Design the right eye stalk of a toy snail: it shows a bought self-adhesive eye, 19.6 mm across its base, facing squarely out to the right. It plugs by hand into a six-sided socket on the head, 3.7 mm across flats at the mouth, narrowing by 3° a side over 4.7 mm of depth, and a child must be able to pull it out again. Two of the socket's flats face left and right. From the socket's mouth the eye's centre belongs 15 to 25 mm up and somewhat forward, and nothing may reach more than 25 mm ahead. It carries only the eye, under a gram, indoors; 100,000 are made a year.

The stalk is one ABS moulding, parted through the stem and disc, so the recess for the eye faces the draw and needs no slide.

The plug is a hexagon with the socket's 3° taper and 0.05 mm more across flats. It wedges at whatever depth its size gives, so moulding scatter changes the height a little and not the grip. At 3.7 mm long it stays clear of the socket's bottom. The six sides keep the eye facing outward.

A 3.5 mm stem rises 6 mm, then leans forward by 30° through a 5 mm bend. That puts the eye's centre 20.7 mm up and 8.5 mm ahead. The disc is 22.4 mm across and 3 mm thick, and its front edge reaches 19.7 mm ahead. A recess 20 mm wide and 1 mm deep centres the sticker and shields its edge from fingernails.

The model, in CadQuery:

```python
"""Eye stalk right."""

import math
import cadquery as cq

LEAD_IN = 0.3
SOCKETS = [(16.5, -10.3), (16.5, 10.3)]
SOCKET_TOP = 34.2
SOCKET_AF = 3.7
SOCKET_TAPER, STEM_DEPTH, STEM_GRIP = 3, 3.7, 0.05  # a stalk wedges at whatever depth its size gives
EYE_CENTRE, EYE_DISC_D, EYE_DISC_T, EYE_SEAT = (8, 54.9), 22.4, 3, 1
STEM_D, STEM_BEND_R, STEM_LEAN = 3.5, 5, 30
GOOGLY_D = 19.6


def tan(degrees):
    return math.tan(math.radians(degrees))


def across(y, x=0, z=0):
    """A workplane off the plane y = 0, with its normal pointing away from that plane."""
    return cq.Workplane(cq.Plane((x, y, z), (1, 0, 0), (0, y, 0)))


side = 1

centre = cq.Vector(EYE_CENTRE[0] - SOCKETS[0][0], 0, EYE_CENTRE[1] - SOCKET_TOP)
knee = cq.Vector(0, 0, centre.z + centre.x / tan(STEM_LEAN))
lean = (centre - knee).normalized()
bend = STEM_BEND_R * tan(STEM_LEAN / 2)
bend_end = knee + lean * bend
tip = centre - lean * (EYE_DISC_D / 2 - 0.7)

path = (
    cq.Workplane("XZ")
    .moveTo(0, -0.2)
    .lineTo(0, knee.z - bend)
    .tangentArcPoint((bend_end.x, bend_end.z), relative=False)
    .lineTo(tip.x, tip.z)
)
stem = cq.Workplane("XY", origin=(0, 0, -0.2)).circle(STEM_D / 2).sweep(path)

plug_af = SOCKET_AF + STEM_GRIP - 0.4 * tan(SOCKET_TAPER)
plug = (
    cq.Workplane(cq.Plane((0, 0, -0.2), (1, 0, 0), (0, 0, -1)))
    .polygon(6, plug_af / math.cos(math.radians(30)))
    .extrude(STEM_DEPTH - 0.2, taper=SOCKET_TAPER)
    .faces("<Z")
    .chamfer(LEAD_IN)
)

disc = (
    cq.Workplane(cq.Plane(centre, (1, 0, 0), (0, side, 0)))
    .cylinder(EYE_DISC_T, EYE_DISC_D / 2)
    .edges("%CIRCLE")
    .fillet(0.4)
)
seat = (
    across(side * (EYE_DISC_T / 2 - EYE_SEAT), centre.x, centre.z)
    .circle(GOOGLY_D / 2 + 0.2)
    .extrude(2 * EYE_SEAT)
)

result = stem.union(plug).union(disc).cut(seat)
```
